- Keeps the depth-setting ring of an engraving spindle from being unscrewed too far, and carries the screw that locks it.
- Datum: the spindle's axis, and the flat underside of the clamp that holds the spindle; distances count downward from there.
- The ring's rim is 44 mm across and lies 3 to 13 mm down at mid setting. Below it is a hub 30 mm across. The ring turns and moves 1.5 mm up or down from there; at the lowest point it must meet a firm stop.
- The clamp has two M4 threads in its underside, 29 mm to the left of the axis and 6.5 mm to either side of the centreline.
- Lock: a knurled M3 thumb screw, 25 mm long with a nylon tip, pressing on the rim.
- Load: about 100 N on the stop when someone forces the ring.
- Chips and dust; 60 a year.

An L-shaped block does both jobs. Its upright leg hangs from the clamp beside the rim, and its foot reaches under it.

The lowest position of the rim's underside is 13 + 1.5 = 14.5 mm down, so the foot's upper face lies there. With a 2 mm foot the block is 16.5 mm high. The foot ends 19 mm from the axis: 3 mm under the rim and 4 mm clear of the hub. The leg stands 2 mm off the rim.

At 100 N on the tip of the foot the stress is 100 x 5 / (22 x 2² / 6) = 34 N/mm², low for 6061-T6.

The leg is 10 mm thick and 22 mm wide. Two 4.5 mm holes run up through it for the M4 screws, with the M3 thread between them, 8 mm down. That is the middle of the rim at mid setting, so the nylon tip still meets the 10 mm rim at both ends of its travel.

Outline, step and screw holes are milled from one side, and the M3 thread is tapped in a jig.

The part in CadQuery (millimetres):

```python
"""Ring keeper. Its lip reaches under the depth ring's rim, so that the ring can't run off its thread. It carries the thumb screw that locks the rim.
The spindle's axis is x = y = 0. z points up from the underside of the lip, so the clamp's underside is at z = 16.5."""

import cadquery as cq

BOTH = (-1, 1)
CLEAR = {3: 3.4, 4: 4.5, 5: 5.5, 6: 6.6}
SPINDLE_Z = 205
RING_H = 18
RING_RIM = 10
RING_Z = 184
RING_TRAVEL = 1.5
KEEPER_BACK, KEEPER_FACE, KEEPER_LIP, KEEPER_W, KEEPER_T = -34, -24, -19, 22, 2          # from the spindle's axis
KEEPER_SCREWS = [((KEEPER_BACK + KEEPER_FACE) / 2, s * 6.5) for s in BOTH]

RING_STEP = RING_H - RING_RIM
KEEPER_L = SPINDLE_Z - RING_Z - RING_STEP + RING_TRAVEL + KEEPER_T
KEEPER_LOCK = KEEPER_T + RING_TRAVEL + RING_RIM / 2

above_lip = cq.Workplane("XY", origin=(KEEPER_FACE, -KEEPER_W / 2, KEEPER_T)).box(
    KEEPER_LIP - KEEPER_FACE, KEEPER_W, KEEPER_L - KEEPER_T, centered=False
)

result = (
    cq.Workplane("XY", origin=(KEEPER_BACK, 0, 0))
    .box(KEEPER_LIP - KEEPER_BACK, KEEPER_W, KEEPER_L, centered=(False, True, False))
    .edges("|Z")
    .fillet(2)
    .cut(above_lip)
    .faces(">Z")
    .workplane(origin=(0, 0, 0))
    .pushPoints(KEEPER_SCREWS)
    .hole(CLEAR[4])
    .copyWorkplane(cq.Workplane("YZ", origin=(KEEPER_BACK, 0, KEEPER_LOCK)))
    .circle(3 / 2)
    .cutBlind(KEEPER_FACE - KEEPER_BACK)
)
```
